- The operator's handle for the spindle lock of a dividing head, pulled tight before each cut and released after it.
- It sits on the end of the lock screw: 10 mm in diameter and 14 mm long, standing out from a 20 mm shoulder. A 3 mm cross hole lies 7 mm from that shoulder.
- The screw needs 7.8 Nm, from no more than 100 N of hand force. Taking up the lock's free play turns it by about 48°.
- Gripped with bare or oily hands, among coolant and chips; no sharp edges.
- Annual quantity: 400.

For 7.8 Nm from 100 N the hand has to pull 78 mm from the screw, so that is the distance from the hub's centre to the ball at the tip.

The shape is round: a 19 mm ball as hub, cut flat opposite the stem, then a slim stem and a 9 mm ball at the end. It leaves no edges for the hand along the stem and can be turned from bar in free-cutting steel. The stem swells towards its middle and narrows to 5.6 mm at the tip, where there is little bending. Near the hub it is about 8.7 mm thick; 100 N x 67 mm there gives 6.7 Nm, or 105 MPa. Fillets of 2 mm ease both necks.

One side of the hub is cut flat, 7 mm from its centre. It rests on the screw's shoulder and brings the cross holes in line. A 10 mm bore fits the screw's end, and a pin through the 3 mm hole carries the torque. Left plain, the bore's outer mouth misses the need for no sharp edges: it meets the ball at only 58° and stands 1 mm beyond the screw's end. So that mouth has a 0.5 mm chamfer, which leaves two blunt corners of nearly 120° and a rim 0.8 mm beyond the screw. Both mouths of the cross hole have 0.3 mm. The steel is blackened against rust.

The part in build123d (millimetres):

```python
"""Lock lever."""

from build123d import *

LEVER_HUB, LEVER_BALL, LEVER_BORE, LEVER_FLAT = 19, 9, 10, 7
LOCK_LEVER = 78
ALONG_X = Rot(0, 90, 0)
ALONG_Y = Rot(-90, 0, 0)


def lever_blank(length):
    with BuildPart() as blank:
        with BuildSketch(Plane.XZ) as section:
            with BuildLine():
                FilletPolyline((4, 0), (5, 0.4 * length), (2.8, length), radius=60)
                Polyline((2.8, length), (0, length), (0, 0), (4, 0))
            make_face()
            Circle(LEVER_HUB / 2)
            with Locations((0, length)):
                Circle(LEVER_BALL / 2)
            split(bisect_by=Plane.YZ)
            fillet([section.vertices().sort_by_distance(neck)[0] for neck in ((4, LEVER_HUB / 2), (3, length - 3))], 2)
        revolve(axis=Axis.Z)
        split(bisect_by=Plane.XY.offset(-LEVER_FLAT - 1))
    return blank.part


length = LOCK_LEVER

with BuildPart() as lever:
    add(lever_blank(length))
    split(bisect_by=Plane.YZ.offset(LEVER_FLAT), keep=Keep.BOTTOM)
    with Locations(ALONG_X):
        Hole(LEVER_BORE / 2)
    with Locations(ALONG_Y):
        Hole(1.5)
    chamfer(lever.edges().sort_by(Axis.X)[0], 0.5)  # the bore's outer mouth
    chamfer([lever.edges().sort_by(Axis.Y)[end] for end in (0, -1)], 0.3)  # the cross hole's mouths

result = lever.part
```
